8 a year. The cap closes the inboard end of a drive screw's drum and turns with it round a fixed axle.

- Datum: the mount's outboard face, z = 0.
- Axle flange: 60 mm, to z = 10, with a V-ring on it. The ring's lip needs a hard, smooth face at z = 9, from 63 to 76 mm diameter.
- Lip seal: 50 mm outside, z = 11.5 to 18.5. It must come out on the mount's side with the bearing in place.
- Ball bearing: 55 mm outside, z = 21 to 34, located both ways, with a 55 x 2 bore circlip beyond it.
- Drum: starts at z = 14, 80 mm outside. Its bore is 73 mm for 10.5 mm, then narrows to 71 mm. Six radial holes for M3 countersunk screws at z = 19.5.
- O-ring: 68 x 2, in the 71 mm bore.
- Beyond the bearing: a fixed sleeve, 68 mm across from z = 43.
- Printed shell round the cap: 88.8 mm bore from z = 2.
- Loads: 300 N thrust, 90 N radial. Wet sand and ice outside.

Everything here shares one axis, so the cap is turned from 6061, with the spigot, bearing seat and both grooves cut in one chucking. Hard anodising, 40 µm thick, makes the face on which the V-ring's lip rubs in grit.

A web 2.5 mm thick separates the lip seal from the bearing and takes thrust one way; the circlip takes it the other. The seal's seat opens toward the mount, past a 62 mm room that clears the axle's flange and holds grease.

The spigot has two steps, like the drum. The O-ring slips loosely past the screw holes in the 73 mm land, where their edges could cut it. It is squeezed only in the 71 mm bore: its groove leaves 1.5 mm for a 2 mm cord, a quarter. An 88 mm skirt reaches to 3 mm from the mount and shields the V-ring from thrown sand. Six M3 threads, 6 mm deep, hold the drum.

The part in CadQuery (millimetres):

```python
"""Bearing cap. z runs outboard from the inboard face of the mount (the leg), so the brief's datum lies at z = LEG_T = 8."""

import cadquery as cq

PITCH = {3: 0.5, 4: 0.7, 5: 0.8, 6: 1}
LEG_T = 8
EDGE = 0.5  # chamfer on turned ends
SEAL_OD = 50
SEAL_W = 7
SEAL_Z = 19.5
FIXED_OD = 55
FIXED_W = 13
FIXED_Z = 29
SPIGOT_PLAY = 0.04
SEAT_GRIP = 0.02
V_RING_FREE, V_RING_BENT = 11, 2  # VS-60: its back stands on the leg, and the bearing cap bends its lip back to the fitted width of 9 +/- 1
COUNTERFACE, FLANGE_ROOM = LEG_T + V_RING_FREE - V_RING_BENT, 62  # it reaches over the axle's flange; the room between V-ring and lip seal is packed with grease
CLIP_Z = FIXED_Z + FIXED_W
CLIP_GROOVE = 58
CLIP_SLOT = 2.15
RING_D = 68
RING_SLOT = 2.7
RING_Z = (37.5, 192.8)
DRUM_D = 80
DRUM_FROM = 22
DRUM_TO = 211
DRUM_LAND, DRUM_LAND_L = 73, 10  # the screws' holes lie in a land that is wider than the O-ring
DRUM_SEAT = 71
SEAT_PLAY = 0.1
DRUM_SCREWS, DRUM_SCREW_IN, RADIAL_THREAD = 6, 5.5, 6
SKIRT_D, SKIRT_BORE, SKIRT_FROM, CAP_FACE, CAP_WEB_D, CAP_END = 88, 76, 11, 19, 46, 49
SPIGOT_D, SEAL_SPIGOT_D = DRUM_LAND - SPIGOT_PLAY, DRUM_SEAT - SEAT_PLAY
BEARING_CAP_OUT = [(SKIRT_D - 2 * EDGE, SKIRT_FROM), (SKIRT_D, SKIRT_FROM + EDGE), (SKIRT_D, DRUM_FROM - EDGE), (SKIRT_D - 2 * EDGE, DRUM_FROM),
                   (SPIGOT_D, DRUM_FROM), (SPIGOT_D, DRUM_FROM + DRUM_LAND_L - 1), (SEAL_SPIGOT_D, DRUM_FROM + DRUM_LAND_L), (SEAL_SPIGOT_D, CAP_END - 2),
                   (SEAL_SPIGOT_D - 1.5, CAP_END)]
BEARING_CAP_IN = [(SKIRT_BORE + 2 * EDGE, SKIRT_FROM), (SKIRT_BORE, SKIRT_FROM + EDGE), (SKIRT_BORE, COUNTERFACE), (FLANGE_ROOM + 2 * EDGE, COUNTERFACE),
                  (FLANGE_ROOM, COUNTERFACE + EDGE), (FLANGE_ROOM, CAP_FACE), (SEAL_OD + 0.7, CAP_FACE), (SEAL_OD, CAP_FACE + 1),
                  (SEAL_OD, SEAL_Z + SEAL_W), (CAP_WEB_D, SEAL_Z + SEAL_W), (CAP_WEB_D, FIXED_Z - EDGE), (SEAL_OD, FIXED_Z), (FIXED_OD - SEAT_GRIP, FIXED_Z),
                  (FIXED_OD - SEAT_GRIP, CAP_END - EDGE), (FIXED_OD + 2 * EDGE, CAP_END)]
DRUM_SCREW_Z = (DRUM_FROM + DRUM_SCREW_IN, DRUM_TO - DRUM_SCREW_IN)


def radial(d, z, count):
    return [cq.Location((0, 0, 0), (0, 0, 1), 360 * k / count) * cq.Location((d / 2, 0, z), (0, 1, 0), 90) for k in range(count)]


def turned(outside, inside):
    """The solid of revolution between an outside and an inside outline."""
    points = [(d / 2, z) for d, z in outside + inside[::-1]]
    return cq.Workplane("XZ").polyline(points).close().revolve(360, (0, 0), (0, 1))


def ring(bore, outside, z0, z1):
    return turned([(outside, z0), (outside, z1)], [(bore, z0), (bore, z1)])


def tap_drill_depth(size, depth):
    return depth + 2 * PITCH[size]


def tapped_hole(size, depth):
    """A blind thread that goes down from z = 0, and the tap drill's hole beyond it."""
    core, floor = size - PITCH[size], tap_drill_depth(size, depth)
    return turned([(0, -floor - 0.3 * core), (core, -floor), (core, -depth), (size, -depth), (size, 0)], [(0, 0)])


cap = (
    turned(BEARING_CAP_OUT, BEARING_CAP_IN)
    .cut(ring(RING_D, DRUM_D, RING_Z[0], RING_Z[0] + RING_SLOT))  # O-ring groove
    .cut(ring(SEAL_OD, CLIP_GROOVE, CLIP_Z, CLIP_Z + CLIP_SLOT))  # DIN 472 groove
)
screw_hole = tapped_hole(3, RADIAL_THREAD).val()
for place in radial(SPIGOT_D, DRUM_SCREW_Z[0], DRUM_SCREWS):
    cap = cap.cut(cq.Workplane(obj=screw_hole.moved(place)))

result = cap
```
